This is the lower cover on each side of an equipment cabinet. A technician must take it off alone, with no tool but a spanner for its earth lead, and it must not stand out past the cabinet's face.

The opening is 1,110 long and 858 high. Measure from its lower edge, its mid-length and the cabinet's outer face. In the lower beam are two slots, 42 long and 2 wide, 19.5 deep inside the face, at 320 each way. Two fixed stops reach 12 down from the upper beam at 270 each way, with their faces 16.3 deep.

A bought quarter-turn latch holds the top at mid-length. It snaps into an opening of 30 × 62 in 1.2 sheet, whose centre must lie about 52 below the upper beam. An earth lead needs an M5 stud near the top, 100 from the middle.

Indoors, black, 600 a year.

I choose a shallow pan of 1.21 mm DC01 sheet, laser-cut, folded and powder-coated. The latch sets the gauge, and 16 mm rims on all four sides stiffen it. At 1,106 × 856 mm it leaves 2 mm to each post and weighs about 9.5 kg, which one person can lift.

Two hooks, 40 mm wide, grow out of the lower rim and turn down 9 mm into the beam's slots. Their bends rest on the slots' edges and hold the rim 0.3 mm above the beam. The panel is set in at a slant and swung shut. Its upper rim then stops 0.3 mm short of the stops, and the latch draws it home.

The latch's opening is centred 50 mm below the panel's top edge. A 5 mm hole in the top rim takes a pressed earth stud, out of sight when the panel is closed.

CAD program (FreeCAD, mm):

```python
"""Side panel. A shallow pan with two hooks at its lower edge and a latch near its upper edge. The hooks stand in the lower beam's slots.
z = 0 is the panel's own lower edge, 0.3 above the opening's; x = 0 is the cabinet's outer face, and y = 0 the mid-length."""

import FreeCAD as App
import Part
from FreeCAD import Vector

SKIN_T = 1.21
DEPTH = 1200
HEIGHT = 2000
POST_D = 45
BEAM_H = 90
MIDDLE_H = 104
PANEL_GAP = 2
PANEL_RIM = 16
HOOK_IN = 19.5
HOOK_W = 40
HOOK_Y = (-320, 320)
LATCH_W = 36
LATCH_H = 70
LATCH_IN = 50
BOND_Y = 100
BOND_D = 5
BOND_IN = (8.5, 27)
PANEL_L, PANEL_H = DEPTH - 2 * (POST_D + PANEL_GAP), (HEIGHT - MIDDLE_H) / 2 - BEAM_H - PANEL_GAP


def block(x, y, z):
    """A box between two values on each axis; a single value is a width about the axis."""
    spans = [span if isinstance(span, tuple) else (-span / 2, span / 2) for span in (x, y, z)]
    size = [high - low for low, high in spans]
    return Part.makeBox(*size, Vector(*[low for low, high in spans]))


def round_edges(box, bends, radius):
    """Fillet a box's edges, each given by the sides it lies on: (1, 0, -1) is the edge between +x and -z."""
    bb = box.BoundBox
    mids = [bb.Center + Vector(x * bb.XLength / 2, y * bb.YLength / 2, z * bb.ZLength / 2) for x, y, z in bends]
    edges = [e for e in box.Edges if any(e.CenterOfMass.distanceToPoint(mid) < 0.01 for mid in mids)]
    return box.makeFillet(radius, edges)


def fold(outer, inner, bends, t):
    """Bent sheet: what is left between two blocks, rounded at the bends."""
    return round_edges(outer, bends, 2 * t).cut(round_edges(inner, bends, t))


t = SKIN_T
tip = -9

# Skin with its bottom and top rims
panel = fold(
    block((-PANEL_RIM, 0), PANEL_L - 6 * t, (0, PANEL_H)),
    block((-PANEL_RIM, -t), PANEL_L - 6 * t, (t, PANEL_H - t)),
    [(1, 0, -1), (1, 0, 1)],
    t,
)

# Skin with its side rims
panel = panel.fuse(
    fold(
        block((-PANEL_RIM, 0), PANEL_L, (3 * t, PANEL_H - 3 * t)),
        block((-PANEL_RIM, -t), PANEL_L - 2 * t, (3 * t, PANEL_H - 3 * t)),
        [(1, -1, 0), (1, 1, 0)],
        t,
    )
)

# Hooks
hook = fold(
    block((-HOOK_IN - t / 2, -PANEL_RIM + 1), HOOK_W, (tip, t)),
    block((-HOOK_IN + t / 2, -PANEL_RIM + 1), HOOK_W, (tip, 0)),
    [(-1, 0, 1)],
    t,
)
for y in HOOK_Y:
    panel = panel.fuse(hook.translated(Vector(0, y, 0)))
panel = panel.removeSplitter()

# Latch opening
latch_z = PANEL_H - LATCH_IN
latch_h = LATCH_H - 8
panel = panel.cut(block((-t, 0), LATCH_W - 6, (latch_z - latch_h / 2, latch_z + latch_h / 2)))

# Bonding stud hole in the top rim
stud_hole = Part.makeCylinder(BOND_D / 2, t, Vector(-BOND_IN[0], BOND_Y, PANEL_H - t))
panel = panel.cut(stud_hole)

result = panel.removeSplitter()
Part.show(result)
```
